A drone's nose wheel hangs on a telescopic leg raked 24°, and this is the sliding rod in it. Heights are from the wheel axle along the leg, at rest. The fork's crown, 12 mm thick with a 12 mm bore, sits from 59 to 71 mm and is pressed onto the rod. A greased bronze liner with a 13 mm bore guides the rod from 96 to 148 mm; above it the leg's bore is 16.5 mm. The rod moves up 21 mm from rest, and down 5 mm, where it must stop against the liner's top. At 160 mm a spring, 15 mm outside, presses on the rod's end, and a damper's M4 stud, 6 mm long, screws into it. A hard landing puts 1,900 N upward on the wheel. Grit and rain get at it. We make 60 a year.

Rake turns the landing load into bending: 1,900 × sin 24° = 773 N across the rod. With the leg fully out, the liner's mouth is 101 mm from the axle, so a 12.92 mm rod sees 773 × 101 / 212 mm³ = about 370 MPa in bending, with 13 MPa of compression on top. Pre-hardened 42CrMo4 takes that with room to spare and needs no heat treatment after turning.

The sliding length is hard-chromed against grit; 12.92 mm before plating leaves 0.08 mm in the liner for chrome and running play. Below it a 12.03 mm spigot presses into the crown, up to a shoulder. Spigot and thread are masked during plating, to keep their fits.

The top is a head 15.5 mm across and 7 mm high. Its underside, at 153 mm, meets the liner after 5 mm of droop, and its end seats the spring. The M4 hole is 8 mm deep.

The part in FreeCAD (millimetres):

```python
"""Nose piston."""

import FreeCAD as App
import Part
from FreeCAD import Vector

CROWN = (59, 71)
PISTON_TOP = 160
CROWN_BORE = 12
DAMPER_ROD = 4
DAMPER_STUD = 6


def bore(top, d, depth):
    """A hole that enters at the top point and runs down Z."""
    return Part.makeCylinder(d / 2, depth, top - Vector(0, 0, depth))


PISTON_D = 12.92
PISTON_HEAD = (15.5, 7)
SPIGOT_D = CROWN_BORE + 0.03


def piston():
    """A hard-chromed rod; its head meets the liner's top when the leg hangs."""
    radius, spigot, head, neck = PISTON_D / 2, SPIGOT_D / 2, PISTON_HEAD[0] / 2, PISTON_TOP - PISTON_HEAD[1]
    lead_in = Part.makeCone(spigot - 0.5, spigot, 0.5, Vector(0, 0, CROWN[0]))
    return lead_in.multiFuse([
        Part.makeCylinder(spigot, CROWN[1] - CROWN[0] - 0.5, Vector(0, 0, CROWN[0] + 0.5)),
        Part.makeCylinder(radius, neck - CROWN[1], Vector(0, 0, CROWN[1])),
        Part.makeCylinder(head, PISTON_HEAD[1] - 0.5, Vector(0, 0, neck)),
        Part.makeCone(head, head - 0.5, 0.5, Vector(0, 0, PISTON_TOP - 0.5)),
    ]).removeSplitter()


result = piston().cut(bore(Vector(0, 0, PISTON_TOP), DAMPER_ROD, DAMPER_STUD + 2))
Part.show(result)
```
